A micrometer's sliding tube must not turn in its barrel, or its two measuring contacts, 24.7 mm from the axis, fall out of line; 0.07 mm sideways is the most allowed. The tube is 8 mm across with a groove 1.5 mm wide, whose floor lies 3.3 mm from the axis, within 0.1 mm. This part reaches the groove through a 2.5 mm reamed hole in barrel and jaw. At 7 mm from the axis, within 0.05 mm, the hole opens to 3.3 mm with a flat step, and an M4 x 4 set screw closes it from outside, pushing inward with about 900 N. The jaw's lug ends 13.7 mm from the axis. None of that push may reach the tube, which must slide freely. The worst torque on the tube is about 0.16 N m. Yearly need: 3,000.

The set screw's push has to end in the jaw, so the part is a headed pin. Its 3.2 mm head lands on the flat step, and the 3.5 mm pin below it stops 3.5 mm from the axis, 0.2 mm off the groove's floor. The tolerances of step, pin (0.03 mm) and floor add up to 0.18 mm, so it never touches.

Two flats leave a tongue 1.495 mm wide, ground to suit its own groove with 0.005 to 0.01 mm of play. At a radius of 3.7 mm that becomes 0.03 to 0.07 mm at the contacts. The flats overlap the groove's sides by 0.43 mm; 0.16 N m puts about 43 N there, or 50 MPa.

It is turned and milled from 100Cr6, hardened to 56 HRC and ground. A 1 mm screwdriver slot in the head lets the fitter turn it until the tongue drops in.

The part in CadQuery (millimetres):

```python
"""Key. It is turned by its slot until the flats drop into the keyway; the key screw then clamps its head in the jaw. x runs outward from the tip, which lies KEY_TIP from the tube's axis."""

import cadquery as cq

SMALL_EDGE = 0.15
SLOT_W = 1
SLOT_DEPTH = 0.8
TUBE_D = 8
KEY_D, KEY_W, KEY_FIT, KEY_PLAY, KEYWAY_DEPTH, KEY_CLEAR = 2.5, 1.5, 0.01, 0.005, 0.7, 0.2  # its two flats are ground to suit its own keyway, with 0.005 to 0.01 of play
KEY_HEAD_D, KEY_HEAD_T, KEY_SEAT, KEY_TONGUE = 3.2, 2.5, 7, 0.8  # the head seats on a flat in the jaw, KEY_SEAT from the axis, which keeps the tip off the keyway's floor
KEY_TIP = TUBE_D / 2 - KEYWAY_DEPTH + KEY_CLEAR
KEY_PIN_L = KEY_SEAT - KEY_TIP
KEY_L = KEY_PIN_L + KEY_HEAD_T

pin_r = (KEY_D - KEY_FIT) / 2

key = (
    cq.Workplane("XY")
    .polyline([
        (0, 0),
        (0, pin_r - SMALL_EDGE),
        (SMALL_EDGE, pin_r),
        (KEY_PIN_L, pin_r),
        (KEY_PIN_L, KEY_HEAD_D / 2),
        (KEY_L, KEY_HEAD_D / 2),
        (KEY_L, 0),
    ])
    .close()
    .revolve(360, (0, 0, 0), (1, 0, 0))
)

flats = (
    cq.Workplane("YZ")
    .rarray(KEY_W - KEY_PLAY + KEY_D, 1, 2, 1)
    .rect(KEY_D, 2 * KEY_D)
    .extrude(KEY_TONGUE)
)
slot = cq.Workplane("XY", origin=(KEY_L, 0, 0)).box(2 * SLOT_DEPTH, 2 * KEY_HEAD_D, SLOT_W)

result = key.cut(flats).cut(slot)
```
